A robot's base axis ends its swing against a small stop that slides in a slot. If the control fails, a sacrificial piece between the stop and the slot's end must absorb the blow. There is one at each end of the stop.

- Seat in the stop: a round pocket 12.2 mm across and 3 mm deep.
- At the end of normal travel, the pocket's floor is 28 mm from the slot's flat end face.
- The slot is 18 mm high and 18.4 mm wide, and the pocket is central in it.
- Absorb about 175 J within 15 mm. Friction of the stop takes the rest.
- The castings should see no more than 16 kN, of which friction makes up about 4 kN.
- It is replaced after every overrun, so it must be cheap.
- 800 a year.

175 J over 15 mm asks for a steady force of 11.7 kN. A tube that folds lengthwise gives a far flatter force than rubber or a coil spring, and does not throw the arm back.

The pocket sets the outside at 12 mm. With a 1.5 mm wall the section is π × 10.5 × 1.5 = 49.5 mm². In S235 mild steel, at the grade's least yield of 235 MPa, it yields at 11.6 kN, which fits the energy. The force limit is not met: it leaves the tube 12 kN, or 242 MPa, and S235 as sold is often stronger. At 300 MPa the tube would yield at nearly 15 kN, and the castings would see 19 kN. Annealed tube is softer, but cannot meet both needs either: 175 J in 15 mm takes 11.7 kN on average, only 3% under the 12 kN, and the force of a folding tube swings by far more than that from fold to fold. As drawn, the part misses the one need or the other. The slot must be made about 7 mm longer at each end, and the annealed tube as much longer, with a thinner wall. It can then fold by 20 mm instead of 15, at 8.8 kN on average, which leaves room for peaks a third higher. A harder steel would push the force up and might split instead of folding.

The length is 25 mm, which leaves 3 mm to the end face in normal work. Of the tube's length, 22 mm stands free: 15 mm to fold and 7 mm for the folded metal. About 3 mm of space all round lets the folds bulge.

It is standard tube, sawn square, with no other feature. It is glued into the pocket, which is 0.2 mm wider; loose, it would slide out when the stop moves away from the slot's end. The folding force is an estimate; a few pieces of each batch should be crushed in a press first. The longer tube must take 175 J in 20 mm without passing 12 kN, and its wall is to be settled by that test.

The model, in FreeCAD:

```python
"""Crush tube."""

import FreeCAD as App
import Part
from FreeCAD import Vector

CRUSH_TUBE = (12, 1.5, 25)

d, wall, length = CRUSH_TUBE

outer = Part.makeCylinder(d / 2, length)
inner = Part.makeCylinder(d / 2 - wall, length + 2, Vector(0, 0, -1))

result = outer.cut(inner)
Part.show(result)
```
